This is a mower's top cover, 516 mm above the ground, exposed to branches and leaning hands. Lengths run from the machine's middle. In front it rests on a crossmember 368 mm high, with M6 bolts from below at 250 mm to either side, 596 forward. Behind, it lies on a ledge, and a lid's M6 studs at 0 and 404 to either side and 6 mm pins at 202 pass down into that ledge, all 613 back. Side panels join it 457 mm out. A hood 584 wide and 772 long stands on it, centred 76 back, with the engine rising inside; M6 knobs hold it 19 mm beyond each end, at 0 and 237 to either side. A 48 mm filler neck passes 170 to the left, 535 back. Lamps hang 354 to either side, 542 forward. Volume is 300 a year.

Cover and front face can be one sheet. At the front it folds down 148 mm as a nose, then back 34 mm as a foot on the crossmember. The foot holds captive M6 nuts, so no separate front panel or bracket is needed.

I use 2.5 mm S355, which dents less under branches and hands than soft sheet of the same thickness. It is laser-cut, so the many holes need no tool.

The engine's opening is 544 x 732 mm and leaves a 20 mm ledge under the hood all round. Six 8.7 mm holes take captive nuts for the hood's knobs. The filler hole is 56 mm, 4 mm clear of the neck on every side. At the rear, 6.6 mm holes pass the studs and pins.

The plate is 914 mm wide and narrows to 552 mm at the nose, with rounded corners. Two rows of sixteen 10 mm holes run along each side.

The model, in FreeCAD:

```python
"""Top plate."""

import math
import FreeCAD as App
import Part
from FreeCAD import Vector

SIDES = (-1, 1)  # right, left
CLEAR = {3: 3.4, 4: 4.5, 5: 5.5, 6: 6.6, 8: 9, 10: 11, 12: 13.5, 20: 21}  # clearance holes
CLINCH = {4: (5.4, 0.9, 7.9, 2), 6: (8.7, 0.9, 11, 4), 8: (10.5, 2.2, 12.7, 5.5)}  # self-clinching nuts: hole, shank, diameter, height
CLINCH_HOLE = CLINCH[6][0]
RAIL_Z = 368
FRONT_Y = -614
TUBE_W = 40
TOP_Z, TOP_T, TOP_X, TOP_FRONT, TOP_REAR, TOP_NOSE, TOP_CORNER_Y = 516, 2.5, 457, -618, 627, 276, -518
NOSE_FOOT = 34
NOSE_BOLTS = [(s * 250, FRONT_Y + TUBE_W / 2 - 2) for s in SIDES]
ROW_X, ROW_Y, ROW_PITCH, ROW_COUNT, ROW_HOLE = (318, 398), 36, 51.5, 16, 10
HOOD_X = 292
HOOD_Y = 76
HOOD_L = 772
HOOD_KNOBS = [(k * 237, HOOD_Y + e * (HOOD_L / 2 + 19)) for e in (-1, 1) for k in (-1, 0, 1)]
LID_KNOBS = [(k * 404, 613) for k in (-1, 0, 1)]
LID_PINS = [(x / 2, y) for x, y in LID_KNOBS[::2]]
FILLER = (170, 535)
NECK_D = 48


def polar(r, degrees):
    return r * math.cos(math.radians(degrees)), r * math.sin(math.radians(degrees))


def bend(y, z, r, *degrees):
    """Arc about (y, z) through three angles, on the right end of the nose."""
    points = [polar(r, angle) for angle in degrees]
    return Part.Arc(*[Vector(-TOP_NOSE, y + dy, z + dz) for dy, dz in points])


def round_corners(solid, x, y, r):
    """Fillets the upright edges at (-x, y) and (x, y)."""
    edges = [e for e in solid.Edges
             if abs(abs(e.CenterOfMass.x) - x) < 0.01 and abs(e.CenterOfMass.y - y) < 0.01]
    return solid.makeFillet(r, edges)


def pierce(shape, d, points, z):
    """Holes of diameter d through the sheet whose underside is at z."""
    return shape.cut([Part.makeCylinder(d / 2, TOP_T, Vector(x, y, z)) for x, y in points])


under = TOP_Z - TOP_T
half = [(TOP_NOSE, TOP_FRONT + 2 * TOP_T), (TOP_X, TOP_CORNER_Y), (TOP_X, TOP_REAR)]
outline = [Vector(x, y, under) for x, y in half + [(-x, y) for x, y in reversed(half)]]
plate = Part.Face(Part.makePolygon(outline + outline[:1])).extrude(Vector(0, 0, TOP_T))
plate = round_corners(plate, TOP_X, TOP_CORNER_Y, 60)
plate = round_corners(plate, TOP_X, TOP_REAR, 35)

# the nose folds down to the rail, then back into a foot
outer_r, inner_r = 2 * TOP_T, TOP_T
bend_y = TOP_FRONT + outer_r
foot_y = TOP_FRONT + NOSE_FOOT
upper_z, lower_z = TOP_Z - outer_r, RAIL_Z + outer_r
outer_top = bend(bend_y, upper_z, outer_r, 90, 135, 180)
outer_foot = bend(bend_y, lower_z, outer_r, 180, 225, 270)
inner_foot = bend(bend_y, lower_z, inner_r, 270, 225, 180)
inner_top = bend(bend_y, upper_z, inner_r, 180, 135, 90)
foot_low = Vector(-TOP_NOSE, foot_y, RAIL_Z)
foot_high = Vector(-TOP_NOSE, foot_y, RAIL_Z + TOP_T)
profile = [
    outer_top,
    Part.LineSegment(outer_top.EndPoint, outer_foot.StartPoint),
    outer_foot,
    Part.LineSegment(outer_foot.EndPoint, foot_low),
    Part.LineSegment(foot_low, foot_high),
    Part.LineSegment(foot_high, inner_foot.StartPoint),
    inner_foot,
    Part.LineSegment(inner_foot.EndPoint, inner_top.StartPoint),
    inner_top,
    Part.LineSegment(inner_top.EndPoint, outer_top.StartPoint),
]
nose = Part.Face(Part.Wire([curve.toShape() for curve in profile])).extrude(Vector(2 * TOP_NOSE, 0, 0))
plate = plate.fuse(nose).removeSplitter()

# the engine rises through here
open_x, open_y = HOOD_X - 20, HOOD_L / 2 - 20
opening = Part.makeBox(2 * open_x, 2 * open_y, TOP_T, Vector(-open_x, HOOD_Y - open_y, under))
for y in (HOOD_Y - open_y, HOOD_Y + open_y):
    opening = round_corners(opening, open_x, y, 20)
plate = plate.cut(opening)

rows = [(s * x, ROW_Y + (i - (ROW_COUNT - 1) / 2) * ROW_PITCH)
        for s in SIDES for x in ROW_X for i in range(ROW_COUNT)]
plate = pierce(plate, ROW_HOLE, rows, under)
plate = pierce(plate, CLINCH_HOLE, HOOD_KNOBS, under)
plate = pierce(plate, CLEAR[6], LID_KNOBS + LID_PINS, under)
plate = pierce(plate, NECK_D + 8, [FILLER], under)
plate = pierce(plate, CLINCH_HOLE, NOSE_BOLTS, RAIL_Z)

result = plate
Part.show(result)
```
